Five ultrasonic sensors look out through the covers of a floor cleaning robot. Each needs a plate that carries it and closes the opening round it. That makes 15,000 plates a year, and one design should serve all five places.

Take the middle of the opening at the cover's outer face as datum. The opening there is 90 wide and 51 high with 13 mm corners, and its sides taper inward at 20 degrees. The cover is 3 to 3.4 mm thick and curves across the width with a radius of 710 to 745 mm. Only at the two front places does the outer 25 mm of the width lie on the cover's corner, whose radius is about 96 mm. The sensor has two round heads, 18.8 mm across, centred 15 mm either side of the datum. It is glued in from behind, and nothing may stand in its sound cone. Expect splashes, detergent and the odd knock from outside. The plate goes in from outside.

At 15,000 a year, and with a visible face, this is a small injection moulding in PC-ABS.

The rim has the same 20 degree taper as the opening and is 0.4 mm smaller, so the plate centres itself once it is pressed home, 0.5 mm deeper than drawn, and can't be pushed through. Its face is curved at 650 mm. Against a 740 mm cover that differs by only about 0.2 mm at the ends, so one plate suits the three places on the sides. It suits the two at the front only if they lie clear of the corner: over its 96 mm radius the cover falls away, and the plate's outer end would stand about 3 mm proud with its rim out of the opening. The front shell's designer is therefore asked to move both front openings 30 mm toward the robot's middle. That brings the outer 25 mm off the corner with about 5 mm to spare, and the front curve takes their whole width. The skin is 2.4 mm thick.

The rim is pressed home in a bead of neutral alkoxy silicone, which holds it and keeps splashes out. The joint is about 260 mm long and 2 mm deep, some 500 mm², so even at 0.2 MPa it holds 100 N, against the few tenths of a newton that plate and sensor weigh. Tape holds the plate for the day that the silicone takes to cure, and a thin blade cuts it free again. No screws show.

Hooks on the long edges would save the silicone, but they couldn't snap in. With a hook 1.7 mm thick whose widest point lies only 2.9 mm behind the skin, a catch of 0.6 mm strains its root by 1.5 × 1.7 × 0.6 / 2.9² = 18%. PC-ABS bears 2 to 3%, and even if the skin's own give took two thirds of the strain, 6% would be left. Such hooks would also leave the plate about 1 mm of play in a 3 mm cover.

Behind the face stand two collars with 19 mm bores, which hold the heads and give the glue some length. In front each bore opens in a 30 degree flare, so the plate's edge stays out of the sound.

CAD program (OpenSCAD, mm):

```openscad
// Sonar plate.

$fn = 96;

SIDES = [-1, 1];  // left, right
DRAFT = 1;
SONAR_PITCH = 30;
SONAR_D = 19;
SONAR_PLATE = [90, 51];
PLATE_SEAT = 20;

eps = 0.01;

module rect(w, h, r) {
    offset(r) square([w - 2 * r, h - 2 * r], center = true);
}

// The tapered plug that fits the opening; size and corner radius hold at z = 0.
module plate_seat(size, r = 13) {
    hull()
        for (x = SIDES, y = SIDES)
            translate([x * (size[0] / 2 - r), y * (size[1] / 2 - r), -6])
                cylinder(h = 8, r1 = r - 6 * tan(PLATE_SEAT), r2 = r + 2 * tan(PLATE_SEAT));
}

function arc(r, a0, a1, step) = [for (a = [a0 : step : a1]) r * [sin(a), cos(a)]];

// The curved sheet between the plate's face and the surface at a depth under it.
module plate_face(size, depth) {
    translate([0, 0, pow(size[0] / 3, 2) / 1300 - 650 + 0.3])
        rotate([90, 0, 0])
            linear_extrude(140, center = true)
                polygon(concat(arc(650, -5, 5, 0.2), arc(650 - depth, 5, -5, -0.2)));
}

// A plate for a tapered opening, where a bead of silicone round its rim holds it.
// z = 0 is the cover's outer face at the middle of the opening; the plate's own
// face stands 1 mm above it there.
module bonded_plate(size) {
    difference() {
        intersection() {
            plate_seat([size[0] - 0.4, size[1] - 0.4]);
            plate_face(size, 2.4);
        }
        translate([0, -size[1] / 2, -0.1])
            linear_extrude(2.1) rect(8, 3, 1);
    }
}

module heads() {
    for (s = SIDES)
        translate([s * SONAR_PITCH / 2, 0, 0]) children();
}

difference() {
    union() {
        bonded_plate(SONAR_PLATE);
        heads()
            translate([0, 0, -5.5])
                cylinder(h = 4.7, r1 = (SONAR_D + 6) / 2 - 4.7 * tan(DRAFT), r2 = (SONAR_D + 6) / 2);
    }
    heads() {
        translate([0, 0, -2.5])
            cylinder(h = 4, r1 = (SONAR_D + 7) / 2 - 4 * tan(30), r2 = (SONAR_D + 7) / 2);
        translate([0, 0, -6])
            cylinder(h = 6 + eps, d = SONAR_D);
    }
}
```
